A bundle of cables and air hoses runs along a robot's arm and crosses the elbow on a swinging iron crank. The crank ends short of where the bundle must be held, so the clamp needs an extension.

- Datum: the crank's pivot, in the plane of its outer face.
- The crank has two M6 threads, at (−205, 168) and (−172, 150) mm.
- The clamp is bought. Its flat foot takes two M6 screws, at (−248, 258) and (−196, 214) mm, put in from the clamp's side. There is no room for nuts behind.
- The foot should stand 5 to 12 mm off the crank's face.
- The bundle tugs with up to 100 N in any direction as the arm swings.
- Cables rub past the edges.
- One to each robot, 400 a year.

Four holes in one plane call for a flat plate, cut to the smallest outline that surrounds them. S235 is strong enough: 100 N acting 84 mm from the crank's screws is 8.4 N m. Over a 30 mm width of 8 mm plate that gives 26 MPa.

Thickness comes from the thread. With no room for nuts, the clamp's screws must hold in the plate itself, and 8 mm gives M6 a full 1.3 diameters. It also puts the clamp's foot within the height allowed.

The two holes over the crank are 6.6 mm clearance holes. The outline has 12 mm radii round these and 17 mm round the clamp's threads. There are no square corners to catch a cable.

The blank is cut from plate, the threads are made in a jig, and tumbling takes the edge off before it is painted.

CAD program (CadQuery, mm):

```python
"""Crank plate."""

import math
import cadquery as cq

CLEAR = {3: 3.4, 4: 4.5, 5: 5.5, 6: 6.6, 8: 9, 10: 11, 12: 13.5, 16: 17.5, 20: 22}


def polar(r, angle, about=(0, 0)):
    return about[0] + r * math.cos(math.radians(angle)), about[1] + r * math.sin(math.radians(angle))


def circle(pcd, angles, about=(0, 0)):
    return [polar(pcd / 2, a, about) for a in angles]


CONDUIT_CLAMP_SPAN = 68


def outline(discs):
    """The anticlockwise belt round circles (x, y, r)."""
    pairs = list(zip(discs, discs[1:] + discs[:1]))
    normals = [math.degrees(math.atan2(b[1] - a[1], b[0] - a[0]) - math.acos((a[2] - b[2]) / math.dist(a[:2], b[:2]))) for a, b in pairs]
    on = lambda disc, angle: polar(disc[2], angle, disc)
    belt = cq.Workplane("XY").moveTo(*on(discs[0], normals[-1]))
    for k, (a, b) in enumerate(pairs):
        sweep = (normals[k] - normals[k - 1]) % 360
        belt = belt.threePointArc(on(a, normals[k - 1] + sweep / 2), on(a, normals[k])).lineTo(*on(b, normals[k]))
    return belt.close()


def clamp_holes(span, at, heading):
    return circle(span, (heading + 90, heading - 90), at)


CRANK_PLATE_SCREWS = [(-205, 168), (-172, 150)]
CRANK_CLAMP = ((-222, 236), 50)
CRANK_PLATE_T = 8
CRANK_PLATE_TAP = 6             # M6, threaded right through

upper, lower = clamp_holes(CONDUIT_CLAMP_SPAN, *CRANK_CLAMP)

result = (
    outline([(*CRANK_PLATE_SCREWS[0], 12), (*CRANK_PLATE_SCREWS[1], 12), (*lower, 17), (*upper, 17)])
    .extrude(CRANK_PLATE_T)
    .faces(">Z").workplane(origin=(0, 0, 0))
    .pushPoints(CRANK_PLATE_SCREWS).hole(CLEAR[6])
    .pushPoints([upper, lower]).hole(CRANK_PLATE_TAP)
)
```
